- Drives the orbiting scroll of a dry vacuum pump in a circle of 5 mm radius at 1,440 rpm.
- Datum: middle of the scroll, distances along the shaft.
- On the offset axis: two bearings 30 x 55 x 13 mm, from 20 to 33 mm on each side, each held outside by a circlip.
- On the main axis: seal sleeves of 20 mm bore from 37 to 47.5 mm, and bearings 20 x 47 x 14 mm from 49 to 63 mm, on both sides. The front bearing locates the shaft; the rear one must slide.
- Beyond them: counterweights and fans of 20 mm bore out to 87 mm, with 6 mm keys. At the rear a coupling hub follows, to 101 mm.
- Torque 5 N m, peak 11. Radial load about 1.3 kN, turning with the shaft.
- 120 a year.

Everything slides on from the ends, so the offset bearings must pass over the 20 mm journals. A journal set off by 5 mm needs 20 + 2 x 5 = 30 mm, exactly the bearing's bore.

The shaft is one piece of 42CrMo4, turned about both axes, hardened to 38 HRC and ground. Between the offset bearings it is 36 mm thick, which gives both a shoulder. Stress is low: half the load, 19 mm from a main bearing's middle, bends the journal's root to about 17 MPa.

Seats are 0.01 mm over size where a ring must grip. Outside them the shaft drops to 19.98 mm, so parts slip on easily. The rear main bearing runs on that smaller size and can slide. Its ring doesn't creep, because the load turns with the shaft.

The front end has an M8 thread, 15 mm deep, to hold the fan. If this end lay flush with the fan's face at 87 mm, the screw's washer would land on the shaft, and a main bearing up to 0.12 mm under its nominal width would leave the fan loose. So the end stands 0.5 mm back, at 86.5 mm, and the washer presses on the fan.

The part in OpenSCAD (millimetres):

```openscad
// Eccentric shaft. Each tight seat has a pilot before it. The rear main bearing floats on its pilot: the load turns with the shaft, so that ring doesn't creep.

$fn = 96;
eps = 0.01;

PITCH = 1.25;  // M8
BEARING_FIT = 0.01;
PRESS = 0.03;
RUN = 0.05;
SLIP = 0.1;
ORBIT = 5;
MAIN_BEARING_BORE = 20;  // 6204
MAIN_BEARING_WIDTH = 14;
HUB_BEARING_BORE = 30;  // 6006
HUB_BEARING_WIDTH = 13;
ECCENTRIC_HALF = 37;
HUB_BEARING_Z = 20;
SEAL_SLEEVE_LENGTH = 10.5;
CIRCLIP_BORE = 28.6;  // DIN 471
CIRCLIP_LENGTH = 1.5;
CIRCLIP_Z = HUB_BEARING_Z + HUB_BEARING_WIDTH;
SHIM_SET_LENGTH = 1.5;
SLEEVE_END = ECCENTRIC_HALF + SEAL_SLEEVE_LENGTH;
MAIN_BEARING_Z = SLEEVE_END + SHIM_SET_LENGTH;
BOSS_END = MAIN_BEARING_Z + MAIN_BEARING_WIDTH;
ECCENTRIC_D = 36;
WEIGHT_T = 14;
WEIGHT_NOSE = 4.5;
WEIGHT_Z = BOSS_END + SHIM_SET_LENGTH;
FAN_Z = WEIGHT_Z + WEIGHT_NOSE + WEIGHT_T;
FAN_WEB = 4;
COUPLING_Z = FAN_Z + FAN_WEB;
PUMP_HUB_L = 14;
KEY_W = 6;
KEY_DEPTH = 3.5;
KEY_Z = 70;
FRONT_KEY_L = 14;
REAR_KEY_L = 28;
SHAFT_SCREW_SIZE = 8;
SHAFT_ENDS = [COUPLING_Z - 0.5, 0.5 - COUPLING_Z - PUMP_HUB_L];  // the front end stands back, so that the screw's washer clamps the fan
TIGHT_SEAT_ENDS = [BOSS_END, -SLEEVE_END];


// A ground seat with the wheel's run-out at its shoulder, then its pilot with the lead-in at the end.
module journal(shoulder, seat_end, end) {
    way = sign(end - shoulder);
    seat = (MAIN_BEARING_BORE + BEARING_FIT) / 2;
    pilot = MAIN_BEARING_BORE / 2 - BEARING_FIT;
    rotate_extrude()
        polygon([
            [0, shoulder - way * eps],
            [seat - 0.2, shoulder - way * eps],
            [seat - 0.2, shoulder + way * 1.5],
            [seat, shoulder + way * 2],
            [seat, seat_end - way],
            [pilot, seat_end - way],
            [pilot, end - way],
            [pilot - 0.25, end],
            [0, end]
        ]);
}

// The hub bearings' seats on both sides of the collar, with the circlip grooves.
module eccentric() {
    seat = (HUB_BEARING_BORE + BEARING_FIT) / 2;
    lead = (HUB_BEARING_BORE - RUN) / 2;
    groove_end = CIRCLIP_Z + CIRCLIP_LENGTH + SLIP;
    half = [
        [ECCENTRIC_D / 2, HUB_BEARING_Z],
        [seat, HUB_BEARING_Z],
        [seat, CIRCLIP_Z],
        [CIRCLIP_BORE / 2, CIRCLIP_Z],
        [CIRCLIP_BORE / 2, groove_end],
        [lead, groove_end],
        [lead, ECCENTRIC_HALF],
        [0, ECCENTRIC_HALF]
    ];
    translate([0, -ORBIT, 0])
        rotate_extrude()
            polygon(concat(half, [for (i = [len(half) - 1 : -1 : 0]) [half[i][0], -half[i][1]]]));
}

// A blind thread down from the face, with its core hole two and a half pitches deeper.
module tap(size, face, depth) {
    core = round(10 * (size - PITCH)) / 10;
    translate([0, 0, face - depth])
        cylinder(d = size, h = depth + eps);
    translate([0, 0, face - depth - 2.5 * PITCH])
        cylinder(d = core, h = depth + 2.5 * PITCH + eps);
}

module key_outline(length, width) {
    hull()
        for (y = [width / 2, length - width / 2])
            translate([0, y])
                circle(d = width);
}

module key_seat(shaft, z0, length) {
    translate([0, shaft / 2 - KEY_DEPTH, z0])
        rotate([90, 0, 180])
            linear_extrude(KEY_W)
                key_outline(length, KEY_W - PRESS);  // P9
}


difference() {
    union() {
        journal(ECCENTRIC_HALF, TIGHT_SEAT_ENDS[0], SHAFT_ENDS[0]);
        journal(-ECCENTRIC_HALF, TIGHT_SEAT_ENDS[1], SHAFT_ENDS[1]);
        eccentric();
    }
    key_seat(MAIN_BEARING_BORE, KEY_Z, FRONT_KEY_L);
    key_seat(MAIN_BEARING_BORE, -KEY_Z - REAR_KEY_L, REAR_KEY_L);
    tap(SHAFT_SCREW_SIZE, SHAFT_ENDS[0], 15);
}
```
